Under the tail of a 35 kg drone we need a fin that steadies it in yaw and is also its rear leg. Make it for 120 aircraft a year.

Datum: y from the nose, z from the ground, all on the centre line.
- It is glued under the tail cone, whose belly is at z 272 at y 1,600 and z 310 at y 1,865, where the cone ends.
- A carbon tube of 12 mm comes out of the cone and supports it, from (y 1,610, z 322) to (y 1,710, z 130).
- A rubber pad, 60 x 9 x 4 mm, is glued under its foot, centred on y 1,772.
- A propeller of 610 mm turns behind it at y 1,945.

A bad landing puts 172 N sideways on the foot. It sees sun, rain and grit.

It has to be a smooth aerofoil outside, hollow inside, with a slanting bore. I print it in PA12 and paint it against the sun.

The chord shrinks from 249 mm at z 260 to 92 mm at the foot, and the thickness from 26 to 12 mm. The foot is long enough for the pad, and its trailing edge stops at y 1,830, well ahead of the propeller.

The foot is 277 mm below the point where the tube leaves the cone and 139 mm aft of it, which makes 310 mm along the slanting tube. Sideways, 172 N x 310 mm is 53 N m at the cone. The carbon tube could take that alone: if it is 2 mm thick, it sees 390 MPa. As far as the tube reaches, the print is mostly fairing, with walls of 1.2 mm. For about 30 mm below the cone it is solid round the tube, from wall to wall, so that the tube does not punch the walls in.

Four inner webs, also 1.2 mm, keep the walls from buckling. They stop about 12 mm above the floor of the hollow, so loose powder can run out at the open top.

The model, in FreeCAD:

```python
"""Fin. The lower fin, which is also the rear leg."""

import math
import FreeCAD as App
import Part
from FreeCAD import Vector

BOND = 0.15  # glue line
FIT = 0.1  # play of a sliding tube or pin
HULL = [  # y, half width, top, bottom, fullness
    (0, 0, 224, 224, 2.0), (50, 78, 285, 171, 2.2), (220, 134, 360, 137, 2.3), (500, 153, 413, 127, 2.3),
    (850, 146, 423, 139, 2.3), (1250, 102, 405, 204, 2.3), (1600, 61, 396, 272, 2.2), (1900, 35, 388, 315, 2.0)]
TAIL_Y = 1865
EDGE = 0.85  # half the thickness of a trailing edge
FLAP, FLAP_R = 55, 7  # control surfaces: hinge to trailing edge, nose radius
WEDGE_LENGTH = 66  # the flat faces ahead of a trailing edge
TAIL = dict(root=(67, 261, 31))  # X, chord, thickness
PAD = (60, 9, 4)  # rubber feet
FIN = [(325, 1493, 1782, 29), (PAD[2] + BOND, 1738, 1830, 12)]  # z, leading edge, trailing edge, thickness
PRINT_WALL = 1.2
FIN_POST = (Vector(0, 1610, 322), Vector(0, 1710, 130))
JOINERS = {"tail": (-175, 0, 12, 2)}  # Y, Z, diameter, wall
FIN_COLLAR = (32, 80)  # solid from wall to wall where the post enters the fin: diameter, reach from the post's top
FIN_WEBS = (0.25, 0.41, 0.58, 0.75)


def spline(xs, ys):
    """The natural cubic spline through the points, as a function."""
    h = [b - a for a, b in zip(xs, xs[1:])]
    gain, bend = [0] * len(xs), [0] * len(xs)
    for i in range(1, len(h)):
        pivot = 2 * (h[i - 1] + h[i]) - h[i - 1] * gain[i - 1]
        gain[i] = h[i] / pivot
        bend[i] = (6 * ((ys[i + 1] - ys[i]) / h[i] - (ys[i] - ys[i - 1]) / h[i - 1]) - h[i - 1] * bend[i - 1]) / pivot
    for i in range(len(h) - 1, 0, -1):
        bend[i] -= gain[i] * bend[i + 1]

    def value(x):
        i = min(max(sum(1 for v in xs if v <= x) - 1, 0), len(h) - 1)
        b = (x - xs[i]) / h[i]
        a = 1 - b
        return a * ys[i] + b * ys[i + 1] + ((a**3 - a) * bend[i] + (b**3 - b) * bend[i + 1]) * h[i] ** 2 / 6

    return value


def hermite(x, a, b):
    """The cubic from a to b, each (x, value, slope)."""
    h = b[0] - a[0]
    t = (x - a[0]) / h
    return (1 - t) ** 2 * ((1 + 2 * t) * a[1] + t * h * a[2]) + t * t * ((3 - 2 * t) * b[1] + (t - 1) * h * b[2])


def steps(a, b, count):
    return [a + (b - a) * k / count for k in range(count + 1)]


def ring(points):
    curve = Part.BSplineCurve()
    curve.interpolate(Points=points, PeriodicFlag=True, Parameters=[float(k) for k in range(len(points) + 1)])
    return Part.Wire([curve.toShape()])


def blunt(points):
    """An aerofoil's outline: one curve round the nose and a straight trailing edge."""
    curve = Part.BSplineCurve()
    curve.interpolate(Points=points, Parameters=[float(k) for k in range(len(points))])
    return Part.Wire([curve.toShape(), Part.LineSegment(points[-1], points[0]).toShape()])


HULL_LINES = [spline([math.sqrt(r[0]) for r in HULL], [r[k] for r in HULL]) for k in range(1, 5)]


def hull_size(y):
    """Half width, height of the middle, half height and fullness at station y."""
    half, top, bottom, n = (line(math.sqrt(max(y, 0.01))) for line in HULL_LINES)
    return half, (top + bottom) / 2, (top - bottom) / 2, n


def hull_field(p):
    """1 on the skin, less inside."""
    half, mid, high, n = hull_size(p.y)
    return (abs(p.x / half) ** n + abs((p.z - mid) / high) ** n) ** (1 / n)


def hull_normal(p):
    normal = Vector(*[hull_field(p + e) - hull_field(p - e) for e in (Vector(0.01, 0, 0), Vector(0, 0.01, 0), Vector(0, 0, 0.01))])
    return normal.normalize()


def hull_point(y, angle, depth=0):
    """The point at station y that lies depth under the skin; angle runs from the port side over the top."""
    at, c, s = y, math.cos(math.radians(angle)), math.sin(math.radians(angle))
    for _ in range(4 if depth else 1):
        half, mid, high, n = hull_size(at)
        r = (abs(c) ** n + abs(s) ** n) ** (-1 / n)
        p = Vector(half * r * c, at, mid + high * r * s)
        p = p - hull_normal(p) * depth
        at += y - p.y
    return Vector(p.x, y, p.z)


def hull(depth, y0, y1):
    """The fuselage as a solid, depth under its skin."""
    a, b = math.sqrt(y0 - depth), math.sqrt(y1 - depth)
    rings = [ring([hull_point(s * s + depth, t, depth) for t in steps(180, 540, 32)[:-1]]) for s in steps(a, b, max(round((b - a) / 1.2), 6))]
    return Part.makeLoft(rings, True, False, False, 8)


WEDGE = (FLAP_R - EDGE) / FLAP
CURVED, STRAIGHT = 19, 4  # points of each face on the curved part and on the wedge
NOSE = CURVED + STRAIGHT


def stations(chord):
    """Distances from the leading edge, close at the nose."""
    return [(chord - WEDGE_LENGTH) * (1 - math.cos(t)) / 1.5 for t in steps(0, 2 * math.pi / 3, CURVED)] + steps(chord - WEDGE_LENGTH, chord, STRAIGHT)[1:]


def foil_point(chord, thick, d, face):
    """Y and Z of the upper (1) or lower (-1) face: a NACA nose that runs into the control surface's wedge."""
    u, wedge = d / chord, chord - WEDGE_LENGTH
    if d >= wedge:
        return d - chord, face * (EDGE + WEDGE * (chord - d))
    if u < 0.3:
        half = 5 * thick * (0.2969 * u**0.5 - 0.126 * u - 0.3516 * u**2 + 0.2843 * u**3 - 0.1015 * u**4)
    else:
        half = hermite(d, (0.3 * chord, thick / 2, 0), (wedge, EDGE + WEDGE * WEDGE_LENGTH, -WEDGE))
    return d - chord, face * half


def inset(outline, depth):
    """An aerofoil's points (Y, Z), moved in by depth."""
    out = []
    for k, (y, z) in enumerate(outline):
        a, b = outline[max(k - 1, 0)], outline[min(k + 1, len(outline) - 1)]
        dy, dz = (0, -1) if k == NOSE else (b[0] - a[0], b[1] - a[1])
        out.append((y - depth * dz / math.hypot(dy, dz), z + depth * dy / math.hypot(dy, dz)))
    return out


def foil(chord, thick):
    """A panel's section: from the trailing edge over the top and back underneath."""
    return [foil_point(chord, thick, d, 1) for d in stations(chord)[::-1]] + [foil_point(chord, thick, d, -1) for d in stations(chord)[1:]]


def thinned(outline, least=0.05):
    """Ends an inset aerofoil where its faces come within least of each other."""
    top, bottom = (spline(*zip(*run[1:])) for run in (outline[NOSE::-1], outline[NOSE:]))
    first, last = outline[NOSE - 4][0], outline[0][0]
    while top(last) - bottom(last) < least:
        last -= 0.5
    if last == outline[0][0]:
        return outline
    squeeze = lambda y: first + (y - first) * (last - first) / (outline[0][0] - first)
    return [(y, z) if abs(k - NOSE) <= 4 else (squeeze(y), (top if k < NOSE else bottom)(squeeze(y))) for k, (y, z) in enumerate(outline)]


def scaled_foil(front, back, thick, depth=0):
    """The tail's root section stretched between two edges, to another thickness."""
    chord, full = TAIL["root"][1:]
    outline = [(back + y * (back - front) / chord, z * thick / full + (1 - thick / full) * 0.5 * (1 + y / chord) * (1 if k <= NOSE else -1)) for k, (y, z) in enumerate(foil(chord, full))]
    return thinned(inset(outline, depth), 1 if depth else 0)


def strut(rows, depth=0, z0=None, z1=None):
    """A leg or fin between two heights."""
    (za, *a), (zb, *b) = rows
    cuts = [(z, [p + (q - p) * (z - za) / (zb - za) for p, q in zip(a, b)]) for z in (za if z0 is None else z0, zb if z1 is None else z1)]
    return Part.makeLoft([blunt([Vector(x, y, z) for y, x in scaled_foil(*size, depth)]) for z, size in cuts], True, True)


def strut_webs(rows, parts, short):
    """They keep a strut's walls from buckling, and end short of its foot to let the powder out."""
    (top, *a, _), (foot, *b, _) = rows
    webs = []
    for part in parts:
        high, low = (Vector(-30, front + part * (back - front), z) for z, (front, back) in ((top, a), (foot, b)))
        way = (high - low).normalize()
        start, end = low + way * short, high + way * 5
        tip = way * (PRINT_WALL / 2)
        side = Vector(0, -tip.z, tip.y)
        slot = Part.Wire([
            Part.LineSegment(start + side, end + side).toShape(),
            Part.Arc(end + side, end + tip, end - side).toShape(),
            Part.LineSegment(end - side, start - side).toShape(),
            Part.Arc(start - side, start - tip, start + side).toShape()])
        webs.append(Part.Face(slot).extrude(Vector(60, 0, 0)))
    return webs


def between(a, b):
    """At a, with Z toward b."""
    # the turn about Z hides the cylinders' seams in the web along the post
    return App.Placement(a, App.Rotation(Vector(0, 0, 1), b - a) * App.Rotation(Vector(0, 0, 1), -12.5))


def cylinder(radius, height, place):
    shape = Part.makeCylinder(radius, height)
    shape.Placement = place
    return shape


def tail_cone():
    """The fuselage's end with a glue line round it."""
    return hull(-BOND, FIN[0][1] - 40, TAIL_Y)


post, d = between(*FIN_POST), JOINERS["tail"][2]
reach = (FIN_POST[1] - FIN_POST[0]).Length

pockets = strut(FIN, PRINT_WALL, FIN[0][0] + 1, FIN[1][0] + 4)
pockets = pockets.cut(cylinder(d / 2 + 1.6, reach + 3, post))
pockets = pockets.cut(cylinder(FIN_COLLAR[0] / 2, FIN_COLLAR[1], post))
pockets = pockets.cut(strut_webs(FIN, FIN_WEBS, 18))

fin = strut(FIN)
fin = fin.cut(pockets)
fin = fin.cut(tail_cone())
fin = fin.cut(cylinder(d / 2 + FIT, reach + 1, post))

result = fin.removeSplitter()
Part.show(result)
```
